A knob on a motor starter's door switches the supply. This fixed plate surrounds it, stops it at both ends and lets it be padlocked at off. Distances are in front of the door; angles run anticlockwise from the right.

- Knob: a 56 mm drum reaches back to 7 mm, under a 61 mm rim at 18 mm. Two 4 mm pegs at 17 mm radius reach back to 4.7 mm. They stand at 90° and 270° at off, and turn 90° clockwise.
- Padlocks: three, with 1/4 in (6.35 mm) shackles, through 10 mm knob slots at 90°, 240° and 300° and 28 mm radius. With a welded contact the knob stops 20° short of off, and no padlock may fit.
- Spindle: 10 mm, with a 10 × 1.5 mm O-ring.
- Door: 11 mm centre hole and four 3.4 mm holes on a 48 mm square, under a 2 mm foam sheet. Through the four come 2.9 mm tapping screws from behind, whose tips reach 7.5 mm.
- Torque 2.3 N m; IP65; -20 to +40 °C; 2,000 a year.

Stops, padlock windows and two seals meet in this plate, so I mould it in one piece, in glass-filled flame-retardant polyamide.

- A collar with walls about 2 mm thick surrounds the drum. Its two windows, at 90° and 300°, are 6.7 mm high above the plate and 10 mm wide at the foot. At 20° short of off the slots are 28 mm × 0.35 rad = 9.8 mm out of line, so no shackle enters.
- The windows run down through the collar's foot, so the mould's core forms them without slides.
- Two arc slots in the 2 mm floor stop the pegs, each with 2.3 N m / (2 × 0.017 m) = 68 N.
- Water can get in through the windows, so the door holes are sealed underneath. Bosses round spindle and screws end 1.4 mm from the door and squeeze the foam by 30%.
- The screw holes are blind, so the plate can't be unscrewed from outside.

The knob's slot at 240° gets no window. With the knob held 60° from off, its slot at 300° would face that window, and a padlock could enter. On the way back from on, the supply stays connected down to 34°, so that padlock would lock it on. The other two windows face no slot anywhere from 20° to on.

A weakness remains: they take only two of the three padlocks directly, and the third needs a lockout hasp with a 6 mm bow in one of them.

The model, in CadQuery:

```python
"""Handle plate."""

import math
import cadquery as cq

CENTRE, DRAFT = [(0, 0)], 1
SPINDLE_BORE = 10.3
RING_SEAT = 12.5
HANDLE_PLATE = 65
PLATE_TOP = 9
COLLAR_TOP = 17.7
KNOB = 61
PADLOCKS = (90, 300)  # none at 240, where the knob's slot at 300 would pass with the supply on
PADLOCK_SLOT = (10, 6.7)
PLATE_SLOTS = 29.2
KNOB_FLOOR = 7
GASKET_SEAT = 1.4
PLATE_FLOOR = KNOB_FLOOR - 0.3
HANDLE_SCREWS = [(x, y) for x in (-24, 24) for y in (-24, 24)]
PILOT = 2.4
PEG = 4
KNOB_STOPS = 17
WALL = 2


def pad(w, h, z0, z1, r, draft=DRAFT):
    outline = cq.Sketch().rect(w, h).vertices().fillet(r)
    return cq.Workplane("XY", origin=(0, 0, z0)).placeSketch(outline).extrude(z1 - z0, taper=draft)


def boss(d, z0, z1, at=CENTRE, draft=DRAFT):
    """Round boss from z0 to z1, up or down, narrowing by the draft."""
    return (
        cq.Workplane("XY", origin=(0, 0, z0))
        .workplane(invert=z1 < z0)
        .pushPoints(at)
        .circle(d / 2)
        .extrude(abs(z1 - z0), taper=draft)
    )


def hole(d, z0, z1, at=CENTRE):
    return boss(d, z0, z1, at, 0)


def padlock_slot(z0, radius):
    outer, inner = radius + 1.4, radius - 2.5
    y = PADLOCK_SLOT[0] / 2
    x_outer, x_inner = math.sqrt(outer**2 - y**2), math.sqrt(inner**2 - y**2)
    return (
        cq.Workplane("XY", origin=(0, 0, z0))
        .moveTo(x_inner, -y)
        .lineTo(x_outer, -y)
        .threePointArc((outer, 0), (x_outer, y))
        .lineTo(x_inner, y)
        .threePointArc((inner, 0), (x_inner, -y))
        .close()
        .extrude(PLATE_TOP + PADLOCK_SLOT[1] - z0, taper=2)
    )


def stop_slot(radius, start, z0, z1):
    """Slot in which a peg runs a quarter turn clockwise."""

    def polar(r, a):
        return (r * math.cos(math.radians(a)), r * math.sin(math.radians(a)))

    outer, inner = radius + (PEG + 0.4) / 2, radius - (PEG + 0.4) / 2
    a0, a1 = start - 89.5, start - 0.5
    middle = (a0 + a1) / 2
    return (
        cq.Workplane("XY", origin=(0, 0, z0))
        .moveTo(*polar(outer, a0))
        .threePointArc(polar(outer, middle), polar(outer, a1))
        .tangentArcPoint(polar(inner, a1), relative=False)
        .threePointArc(polar(inner, middle), polar(inner, a0))
        .tangentArcPoint(polar(outer, a0), relative=False)
        .close()
        .extrude(z1 - z0)
    )


result = (
    pad(HANDLE_PLATE, HANDLE_PLATE, 0, PLATE_TOP, r=3, draft=2)
    .faces(">Z")
    .edges()
    .fillet(1)
    .cut(pad(HANDLE_PLATE - 3.6, HANDLE_PLATE - 3.6, 0, PLATE_TOP - WALL, r=1.5))
    .union(boss(KNOB - 0.5, PLATE_TOP, COLLAR_TOP))
    .union(boss(KNOB - 2, PLATE_TOP - WALL, PLATE_FLOOR - WALL))
    .union(boss(17, PLATE_FLOOR - WALL, GASKET_SEAT))
    .union(boss(6.6, PLATE_TOP - WALL, GASKET_SEAT, HANDLE_SCREWS))
    .cut(boss(KNOB - 4.4, COLLAR_TOP, PLATE_FLOOR))
    .cut(hole(PILOT, GASKET_SEAT, PLATE_TOP - 1, HANDLE_SCREWS))
    .cut(hole(SPINDLE_BORE, GASKET_SEAT, PLATE_FLOOR))
    .cut(hole(RING_SEAT, PLATE_FLOOR - 2, PLATE_FLOOR))
)

for a in (90, 270):
    result = result.cut(stop_slot(KNOB_STOPS, a, PLATE_FLOOR - WALL, PLATE_FLOOR))

for a in PADLOCKS:
    slot = padlock_slot(PLATE_FLOOR - WALL, PLATE_SLOTS)
    result = result.cut(slot.rotate((0, 0, 0), (0, 0, 1), a))
```
